A domed cover closes the cleanout of an oil tank, and a central M16 bolt draws it toward a bar that lies against the inside of the tank's 4 mm wall. This part stands on the bar, round the bolt, and must stop the cover when its seal, 16 mm thick between brim and wall, has been squeezed by 4 mm. The dome's inside is 38 mm above the brim's underside and flat only within 32 mm of diameter; the bolt is tightened with a spanner, oil reaches the part, and 200 are needed a year.

Without a stop, whoever tightens the bolt decides how far the seal is crushed and the dome drawn in. A sleeve of fixed length takes that decision away. Its length is the wall, the squeezed seal and the dome's rise: 4 + 12 + 38 = 54 mm.

The 17 mm bore lets the M16 bolt through with 1 mm of play. The outside is 30 mm, which stays on the flat middle of the dome; a much wider sleeve would touch the curve first and stop the cover early.

That leaves a ring of 480 mm², so every 10 kN of bolt force adds only 21 MPa of compression.

It is sawn from thick-walled S235 tube, which needs no boring, and is welded to the bar so that it can't drop into the tank when the cover is off.

CAD program (FreeCAD, mm):

```python
"""Cover spacer. Welded on the crossbar; the cover's middle is drawn down onto it, which sets the seal's squeeze."""

import FreeCAD as App
import Part
from FreeCAD import Vector

CLEAR = {3: 3.4, 4: 4.5, 5: 5.5, 6: 6.6, 8: 9, 10: 11, 16: 17}
WALL = 4
COVER_RISE = 38
COVER_SEAL_T = 12
SPACER_D, SPACER_L = 30, WALL + COVER_SEAL_T + COVER_RISE

bore = CLEAR[16]
outside = SPACER_D
h = SPACER_L

result = Part.makeCylinder(outside / 2, h).cut(Part.makeCylinder(bore / 2, h))
Part.show(result)
```
